A table slide is hidden under a fixed aluminium cover, 120 mm wide with its top 26 above the deck. This part closes one end of it and is all that holds the cover there. Measured from the middle of the width and from the deck, the cover has solid corners about 8 mm square, from 52 to 60 out and from 18 to 26 up. Below it a bar 102 wide, 13 high and 10 thick is fixed to the deck, its end face flush with the cover's. A hand leaning on the cover puts about 50 N on this end. Each machine has four such ends, 1,600 a year; two of them face the operator, so nothing should stand out to catch a sleeve.

The outline follows the cover, 120 x 26, with 1 mm corners. I cut it by laser from 5052 sheet and anodise it black.

Thickness comes from the screws. All heads must lie flush, and an M4 countersink is 2.2 mm deep. In 4 mm sheet 1.8 mm remains under the head; in 2 mm the head would cut right through.

Two M4 screws, 90 apart and 6.5 up, hold the plate to the bar. Two M3 screws, 111 apart and 21.5 up, go into the cover's solid corners. Their heads are 6.7 across, which leaves 1.1 mm to the plate's edges, so a larger screw wouldn't fit there. The cover's 50 N is 25 N on each M3, far below what it bears. With the table off, taking out the two M3 screws at each end frees the cover.

The part in OpenSCAD (millimetres):

```openscad
// Y end plate, lying on its inner face: x runs from the middle of its width, and y upward from the deck.

$fn = 96;
eps = 0.01;

CLEAR = [[3, 3.4], [4, 4.5], [5, 5.5], [6, 6.6], [8, 9]];
COUNTERSINK = 2.24;  // ISO 10642 head, in diameters
Y_W = 120;
Y_H = 26;
Y_PLATE_T = 4;

function pair(pitch, middle = 0) = [middle - pitch / 2, middle + pitch / 2];
function grid(across, along) = [for (a = across, b = along) [a, b]];

Y_COVER_SCREWS = grid(pair(111), [21.5]);
Y_PLATE_SCREWS = grid(pair(90), [6.5]);

module block(x, y, z, radius) {
    translate([x[0], y[0], z[0]])
        linear_extrude(z[1] - z[0])
            offset(r = radius) offset(delta = -radius)
                square([x[1] - x[0], y[1] - y[0]]);
}

// Countersunk screw holes, going down from z = 0.
module countersunk(points, size, through) {
    r = lookup(size, CLEAR) / 2;
    head_r = COUNTERSINK * size / 2;
    for (p = points)
        translate(p)
            rotate_extrude()
                polygon([
                    [0, eps],
                    [head_r + eps, eps],
                    [r, r - head_r],
                    [r, -through - eps],
                    [0, -through - eps]
                ]);
}

difference() {
    block(pair(Y_W), [0, Y_H], [0, Y_PLATE_T], 1);
    translate([0, 0, Y_PLATE_T]) {
        countersunk(Y_COVER_SCREWS, 3, Y_PLATE_T);
        countersunk(Y_PLATE_SCREWS, 4, Y_PLATE_T);
    }
}
```
